This is the front end of an oil-filled electric thruster for 700 m, between motor and propeller. Distances run from the motor housing's end face towards the propeller. The housing is 68 mm outside; its mouth is 63 mm for 6.5 mm, then threaded M62 × 1.5 to 18 mm deep, where the windings begin. A 12 mm shaft runs in a 12 × 32 × 16 bearing from 20 to 36 mm, which takes 235 N of thrust either way. A spoked plate with a 44 mm bore, which carries the propeller's shroud, sits from 34 to 54 mm, and the propeller's hub begins at 60 mm. The oil is kept 0.5 bar above the sea. Sand must stay out. Fifty a year.

With the oil near sea pressure, this piece needs accuracy more than strength, so it is turned from aluminium. The spigot, the bearing's seat and the inner seal's seat are cut in one set-up, which keeps shaft and motor in line.

The bearing stands against a shoulder on the propeller's side, and a circlip groove behind it takes thrust the other way.

Two 12 × 22 × 7 shaft seals sit back to back on a 3 mm web. If the space between them were closed, it would stay at surface pressure and the seals would face 70 bar. A 2 mm cross hole and two 3 mm holes to the front face open it to the sea, so the inner seal holds only the oil's 0.5 bar and the outer one only keeps out the grit that comes along the shaft. Left empty, the holes would let sand finer than the 1 mm gap at the propeller's hub round the outer seal to the inner one. The space between the seals and all three holes are therefore packed with a waterproof grease that suits the seals, before the thruster first dives and again at each service: it passes the sea's pressure on and stops the sand. With the propeller off, any old grease is first picked out of both front holes, or the sand in it would be pushed in to the seals. The new grease is then pressed in at one of them until it comes out clean at the other, and slowly, so that it doesn't lift the inner seal's lip and get into the oil.

The spigot has an O-ring ahead of its thread and stops 1 mm short of the windings. The nose ends 1 mm short of the hub.

The part in build123d (millimetres):

```python
"""Thruster nose. Z runs from motor to propeller, with its zero in the middle of the propeller; the motor housing's end face lies at z = -78."""

import math
from build123d import *

LEAD = 0.5  # lead-in of seats and pins
RUN = 0.05  # running clearance, off the shaft
PRESS, BEARING_PRESS = 0.08, 0.01
SPIDER_Z = (-44, -24)
SPIDER_SEAT = 44
BODY_D = 68
BODY_Z = (-249, -78)
NOSE_Z = -19
SPIGOT_D, SPIGOT_THREAD, SPIGOT_LAND, SPIGOT_L, SPIGOT_GROOVE = 63, 62, 6.5, 17, 59.9
SEAL_WEB, FLOOD_R, FLOOD_D = (-30, -27), 15, (2, 3)  # the shaft seals back onto a web whose bore is open to the sea, so neither holds more than the oil's 0.5 bar; grease packed between them and in the holes stops sand
FRONT_BEARING_Z = -58
BORE_CLIP = (33.7, 1.3, 1.2)
X = Vector(1, 0, 0)
Z = Vector(0, 0, 1)
UP = (Align.CENTER, Align.CENTER, Align.MIN)


def at(origin, z=Z, x=None):
    return Location(Plane(origin=origin, x_dir=x, z_dir=z))


def belt(*wheels):
    """The outline that a belt takes anticlockwise round (x, y, radius); a negative radius presses on it from outside."""
    spans = []
    for (x0, y0, r0), (x1, y1, r1) in zip(wheels, wheels[1:] + wheels[:1]):
        normal = math.atan2(y1 - y0, x1 - x0) - math.acos((r0 - r1) / math.hypot(x1 - x0, y1 - y0))
        c, s = math.cos(normal), math.sin(normal)
        spans.append((normal, (x0 + r0 * c, y0 + r0 * s), (x1 + r1 * c, y1 + r1 * s)))
    with BuildSketch(mode=Mode.PRIVATE) as sketch:
        with BuildLine():
            for (x, y, r), (before, _, start), (after, end, ahead) in zip(wheels, spans[-1:] + spans, spans):
                if r:
                    middle = before + ((after - before) % math.tau if r > 0 else -((before - after) % math.tau)) / 2
                    ThreePointArc(start, (x + r * math.cos(middle), y + r * math.sin(middle)), end)
                Line(end, ahead)
        make_face()
    return sketch.sketch


def rounded(*corners):
    """A polygon through (x, y, corner radius), either way round."""
    if sum(a[0] * b[1] - a[1] * b[0] for a, b in zip(corners, corners[1:] + corners[:1])) < 0:
        corners = corners[::-1]
    wheels = []
    for before, (x, y, r), after in zip(corners[-1:] + corners, corners, corners[1:] + corners[:1]):
        a, b = (Vector(p[0] - x, p[1] - y).normalized() for p in (before, after))
        centre = Vector(x, y) + (a + b) * (r / a.cross(b).length if r else 0)
        wheels.append((centre.X, centre.Y, r if b.cross(a).Z > 0 else -r))
    return belt(*wheels)


def section(*points):
    """Half the section of a turned piece, through (radius, z) or (radius, z, corner radius)."""
    return Plane.XZ * rounded(*[(*p, 0)[:3] for p in points]).face()


def bore(points, along, d, depth):
    with Locations(*[at(p, along) for p in points]):
        Cylinder(d / 2, depth, align=UP, mode=Mode.SUBTRACT)


def pair(centre, half):
    return [(centre[0] - half, centre[1]), (centre[0] + half, centre[1])]


def spigot(z, way):
    """Corners of the threaded, sealed spigot that leaves a shoulder at z."""
    land = (SPIGOT_D - RUN) / 2
    steps = [(land, 0), (land, 1.85), (SPIGOT_GROOVE / 2, 1.85), (SPIGOT_GROOVE / 2, 4.5), (land, 4.5), (land, SPIGOT_LAND), (29.7, SPIGOT_LAND), (29.7, SPIGOT_LAND + 2.65),
             (SPIGOT_THREAD / 2, SPIGOT_LAND + 2.65), (SPIGOT_THREAD / 2, SPIGOT_L - 1), (SPIGOT_THREAD / 2 - 1, SPIGOT_L)]
    return [(r, z + way * depth) for r, depth in steps]


r, back, shoulder, race = (SPIDER_SEAT + PRESS) / 2, BODY_Z[1] - SPIGOT_L, FRONT_BEARING_Z + 16, (32 - BEARING_PRESS) / 2
groove, clip, (inner, outer) = BORE_CLIP[0] / 2, FRONT_BEARING_Z - BORE_CLIP[1], SEAL_WEB
with BuildPart() as part:
    revolve(section((11 + LEAD, NOSE_Z), (r - 2, NOSE_Z), (r, NOSE_Z - 4), (r, SPIDER_Z[0]), (26, SPIDER_Z[0]), (BODY_D / 2, -68), (BODY_D / 2, BODY_Z[1]), *spigot(BODY_Z[1], -1),
                    (25, back), (25, -70), (17, -63), (race, -62), (race, clip), (groove, clip), (groove, FRONT_BEARING_Z), (race, FRONT_BEARING_Z), (race, shoulder),
                    (13.5, shoulder), (13.5, -38), (11 + LEAD, -38), (11, -37), (11, inner), (7, inner), (7, outer), (11, outer), (11, NOSE_Z - 1)))
    bore([(-SPIDER_SEAT, 0, sum(SEAL_WEB) / 2)], X, FLOOD_D[0], 2 * SPIDER_SEAT)
    bore([(*p, NOSE_Z) for p in pair((0, 0), FLOOD_R)], -Z, FLOOD_D[1], NOSE_Z - inner + 1)

result = part.part
```
